Behind the bearing block of a rover's wrist sits the gearmotor that rolls the hand, and a single mount is wanted to join the two. The gearmotor is 32 mm across, with a pilot of 19 x 2 mm and four M3 threads, 7 mm deep, on a 27 mm circle at 45 degrees. The block's rear face measures 46 x 68 mm. It has a 32 mm bore on the same axis and two M4 threads, each 24 mm from the axis along the longer side. The motor turns with up to 6 N m, and its face may stand at most 6 mm behind the block so that its shaft still reaches the spindle.

The mount has to turn a four-hole pattern into a two-hole one within 6 mm of depth, which a flat plate does. It is cut by laser from 4 mm 6061, 40 x 62 mm with 8 mm corners, and so stays inside the block's outline.

The torque is small for it: 6 N m over two screws 48 mm apart is 125 N each.

The M3 screws go in from the block's side. Cap heads would reach 16.3 mm from the axis, beyond the 16 mm radius of the block's bore, and hold the plate off the block. The screws are therefore countersunk flush, which leaves over 2 mm of plate beneath them. M3 x 10 screws then reach 6 mm into the gearhead.

A 19.2 mm hole takes the motor's pilot. The M4 heads sit beside the motor, with 4.5 mm between them and its body.

CAD program (build123d, mm):

```python
"""Roll plate."""

import math
from collections import namedtuple
from build123d import *

PITCH = {3: 0.5, 4: 0.7, 5: 0.8, 6: 1.0, 8: 1.25}
CLEAR = {3: 3.4, 4: 4.5, 5: 5.5, 6: 6.6, 8: 9}
SUNK_HEAD = 2.24  # ISO 10642, times the thread
GEAR_PILOT = (19, 2)
GEAR_PCD = 27
TRUSS_DEEP = 46
ROLL_PLATE_T = 4
ROLL_PLATE_SCREW = 24
Z = Vector(0, 0, 1)
Drilling = namedtuple("Drilling", "at way d depth kind through head pitch")


def holes(mouths, way, d, depth, kind="plain", through=True, head=None, pitch=None):
    return [Drilling(Vector(at), Vector(way), d, depth, kind, through, head, pitch or (PITCH[d] if kind == "tapped" else 0)) for at in mouths]


def sunk(thread):
    return (round(SUNK_HEAD * thread + 0.04, 2), 0)


def circle_of(count, diameter, z=0, start=0):
    angles = [math.radians(start + 360 * k / count) for k in range(count)]
    return [(diameter / 2 * math.cos(a), diameter / 2 * math.sin(a), z) for a in angles]


def pilot_drill(hole):
    """Diameter and full depth of the drill that opens a hole."""
    if hole.kind == "tapped":
        return round(hole.d - hole.pitch + 0.01, 1), hole.depth + 2 * hole.pitch
    if hole.kind == "reamed":
        return round(hole.d - 0.2, 1), hole.depth + 1
    return hole.d, hole.depth


def corners(profile):
    """A profile as (radius, z) points, with its chamfers cut."""
    points = [Vector(row[0] / 2, row[1]) for row in profile]
    out = []
    for k, row in enumerate(profile):
        beside = (points[k - 1], points[(k + 1) % len(points)])
        out += [points[k] + (p - points[k]).normalized() * row[2] for p in beside] if len(row) > 2 else [points[k]]
    return [(p.X, p.Y) for p in out]


def anticlockwise(points):
    turning = sum(a[0] * b[1] - b[0] * a[1] for a, b in zip(points, [*points[1:], points[0]]))
    return list(points) if turning > 0 else list(points)[::-1]


def half_section(profile):
    with BuildSketch(Plane.XZ) as section:
        Polygon(*anticlockwise(corners(profile)), align=None)
    return section.sketch


def drill(some):
    """Cuts holes in the piece that is being built."""
    for hole in some:
        core, deep = pilot_drill(hole)
        rows = [(0, 0), (hole.d, 0)]
        if hole.head:
            wide, low = hole.head
            rows = [(0, 0), (wide, 0), (wide, low), (hole.d, low)] if low else [(0, 0), (wide, 0), (hole.d, (wide - hole.d) / 2)]
        rows.append((hole.d, hole.depth))
        if hole.through or hole.kind == "flat":
            rows.append((0, hole.depth))
        else:
            rows += [(core, hole.depth), (core, deep)] * (deep > hole.depth) + [(0, deep + 0.3 * core)]
        revolve(Plane(hole.at, z_dir=hole.way).location * half_section(rows), Axis(hole.at, hole.way), mode=Mode.SUBTRACT)


ROLL_PLATE_HOLES = holes(circle_of(4, GEAR_PCD, 0, 45), -Z, CLEAR[3], ROLL_PLATE_T, head=sunk(3))


def roll_plate_outline():
    with BuildSketch() as outline:
        RectangleRounded(TRUSS_DEEP - 6, 2 * ROLL_PLATE_SCREW + 14, 8)
        Circle(GEAR_PILOT[0] / 2 + 0.1, mode=Mode.SUBTRACT)
        with GridLocations(0, 2 * ROLL_PLATE_SCREW, 1, 2):
            Circle(CLEAR[4] / 2, mode=Mode.SUBTRACT)
    return outline.sketch


with BuildPart() as plate:
    extrude(roll_plate_outline(), ROLL_PLATE_T, dir=-Z)
    drill(ROLL_PLATE_HOLES)

result = plate.part
```
